Mount a depth camera and its processor card on a drone's top deck, looking straight ahead. Ten sets a year, indoor use.

Datum, in mm: x = 0 at the vehicle's middle, y = 0 at the camera's back, y forward, z = 0 on the deck.

The camera is 71 wide, 10.5 deep and 14 high, with two M2 threads in its back, 44 apart at mid-height and 6 deep. The card, 72 x 14 x 1, stands behind it with holes to match. A rigid link joins the two at x = -10; it is 12 wide and 4 high, at mid-height, and keeps the card's front 4.5 behind the camera's back. The card's chips face rearward.

The deck is 96 wide and has 2.2 holes at (±42, 5.5), reached from below. Lens centres should sit 8 to 15 above the deck. Together the units weigh 20 g, and a hard landing makes that 0.7 N.

With 0.7 N to carry, accuracy and access matter more than strength, so this is a PETG print that stands on its foot without supports.

The camera lies in a bed 71.6 mm wide, 0.3 mm clear at each side, on a 2.4 mm base. That puts its lenses 9.4 mm above the deck. The front and top stay open, so it slides in from ahead.

The link fixes the distance from camera to card at 4.5 mm. I fill it with a 3 mm back wall and two ribs of 1.5 mm at the screws. One pair of M2 screws then runs through card, rib and wall into the camera, and clamps all of them. The holes are 2.4 mm, since printed holes come out tight.

A notch in the wall, 14 mm wide and open at the top, lets the link through with 1 mm at each side.

Ears at x = ±42 are 4.4 mm high and take 3 mm long heat-set inserts for screws from under the deck. They end at x = ±46, inside its edge.

The model, in FreeCAD:

```python
"""Depth holder. Stands on the deck at z = 0; the camera's back lies on y = 0."""

import FreeCAD as App
import Part
from FreeCAD import Vector

PRINT_CLEAR = 2.4  # M2 through a printed wall
INSERT_D = 3
DEPTH_CAMERA = (71, 10.5, 14)
DEPTH_FACE_Y = 40
DEPTH_SCREWS, DEPTH_WALL, DEPTH_BASE, DEPTH_BOSS, CHEEK_T, CAMERA_PLAY = 44, 3, 2.4, 1.5, 2.4, 0.3
DEPTH_BACK_Y = DEPTH_FACE_Y - DEPTH_CAMERA[1]
EAR_X, EAR_Y, EAR_D, EAR_H, RIB_W = 42, 35, 8, 4.4, 6
CARD_LINK = (12, 4)
CARD_LINK_X = -10


def pair(x, y=0):
    return [(x, y), (-x, y)]


def slot(half, y, d, h):
    r = d / 2
    outline = [
        Part.LineSegment(Vector(-half, y - r, 0), Vector(half, y - r, 0)),
        Part.Arc(Vector(half, y - r, 0), Vector(half + r, y, 0), Vector(half, y + r, 0)),
        Part.LineSegment(Vector(half, y + r, 0), Vector(-half, y + r, 0)),
        Part.Arc(Vector(-half, y + r, 0), Vector(-half - r, y, 0), Vector(-half, y - r, 0)),
    ]
    return Part.Face(Part.Wire([c.toShape() for c in outline])).extrude(Vector(0, 0, h))


width, deep, high = DEPTH_CAMERA
inside, middle = width + 2 * CAMERA_PLAY, DEPTH_BASE + high / 2
outside, tall = inside + 2 * CHEEK_T, DEPTH_BASE + high

holder = Part.makeBox(outside, deep + DEPTH_WALL, tall, Vector(-outside / 2, -DEPTH_WALL, 0))
uprights = [e for e in holder.Edges if e.BoundBox.ZLength > tall / 2]
holder = holder.makeFillet(1, uprights)
holder = holder.fuse(slot(EAR_X, EAR_Y - DEPTH_BACK_Y, EAR_D, EAR_H)).removeSplitter()

# the camera's bed
holder = holder.cut(Part.makeBox(inside, 2 * deep, high, Vector(-inside / 2, 0, DEPTH_BASE)))

# ribs that carry the processor card
ribs = [
    Part.makeBox(RIB_W, DEPTH_BOSS, tall, Vector(x - RIB_W / 2, y, 0))
    for x, y in pair(DEPTH_SCREWS / 2, -DEPTH_WALL - DEPTH_BOSS)
]
holder = holder.multiFuse(ribs).removeSplitter()

# notch for the card's link
notch = CARD_LINK[0] + 2
cuts = [
    Part.makeBox(
        notch, 4 * DEPTH_WALL, high,
        Vector(CARD_LINK_X - notch / 2, -2 * DEPTH_WALL, middle - CARD_LINK[1] / 2 - 1),
    )
]
for x, z in pair(DEPTH_SCREWS / 2, middle):
    cuts.append(Part.makeCylinder(PRINT_CLEAR / 2, 4 * DEPTH_WALL, Vector(x, -2 * DEPTH_WALL, z), Vector(0, 1, 0)))
for x, y in pair(EAR_X, EAR_Y - DEPTH_BACK_Y):
    cuts.append(Part.makeCylinder(INSERT_D / 2, EAR_H + 2, Vector(x, y, -1)))

result = holder.cut(cuts).removeSplitter()
Part.show(result)
```
